One axis of a screen arm's lifting links can't have a through pin, because a strut's fork moves between the elbow's two cheeks. Each side therefore needs its own pivot, 400,000 a year in all. Measured outward from the cheek's outer face, the link's ear ends at 2.55 mm; it holds a PTFE-lined bush of 7 mm bore and must turn freely without coming off. A plastic cover begins at 6 mm. Inward, the cheek is cast aluminium, 6.5 mm thick, with a 6 mm reamed hole, and nothing may stand out on its inner side. The link pulls or pushes with about 420 N on each side, and it swings through 70° some 20,000 times.

With no access from inside, the pivot has to be fixed from outside alone. I make it a headed stud whose knurled end is pressed into the cheek. It is cold headed from C10C steel, with the knurl rolled and nickel plating, which suits 400,000 small parts a year.

The knurled end is 6.04 mm in diameter for the 6 mm hole and 6.2 mm long, so it stops short of the inner face. A 0.5 mm chamfer starts it. Above it is a 6.94 mm journal for the 7 mm bush. The step between the two seats on the cheek and so sets the depth: the journal is 2.75 mm long, which leaves 0.2 mm of end play at the ear.

The head is 10 mm across and 2 mm high, ending 4.75 mm out, inside the cover. The load acts about 1.6 mm from the cheek, and 420 × 1.6 / 21 gives 32 MPa in the 6 mm end.

The model, in OpenSCAD:

```openscad
// Pivot stud. Its knurled end is pressed into the elbow's cheek, up to the shoulder.
//
// The origin is under the head, 2.75 mm out from the cheek's outer face; z points outward.

$fn = 96;

PIVOT_HALF = 14;
LINK_PLAY = 0.15;  // a side, for the bushed link to go on
LOWER_T = 1.9;
PIVOT_D = 7;
PIVOT_PLAY = 0.06;
BUSH_FLANGE = [12, 0.5];
STUD_HEAD = [10, 2];  // the strut's fork passes between the two studs
STUD_D = 6;
STUD_L = 6.2;
STUD_END_PLAY = 0.2;
LOWER_HALF = PIVOT_HALF + LINK_PLAY + BUSH_FLANGE[1] + LOWER_T;

PIN_D = PIVOT_D - PIVOT_PLAY;
STUD_SHOULDER = LOWER_HALF - PIVOT_HALF + STUD_END_PLAY;

HEAD_FILLET = 0.55 * STUD_HEAD[1];
END_R = (STUD_D + 0.04) / 2;
END_CHAMFER = 0.5;
END_Z = -STUD_SHOULDER - STUD_L;

module stud() {
    rotate_extrude()
        polygon(concat(
            [
                [0, END_Z],
                [END_R - END_CHAMFER, END_Z],
                [END_R, END_Z + END_CHAMFER],
                [END_R, -STUD_SHOULDER],
                [PIN_D / 2, -STUD_SHOULDER],
                [PIN_D / 2, 0],
                [STUD_HEAD[0] / 2, 0]
            ],
            [
                for (i = [0 : $fn / 4])
                    let (a = i * 360 / $fn)
                    [
                        STUD_HEAD[0] / 2 - HEAD_FILLET * (1 - cos(a)),
                        STUD_HEAD[1] - HEAD_FILLET * (1 - sin(a))
                    ]
            ],
            [[0, STUD_HEAD[1]]]
        ));
}

stud();
```
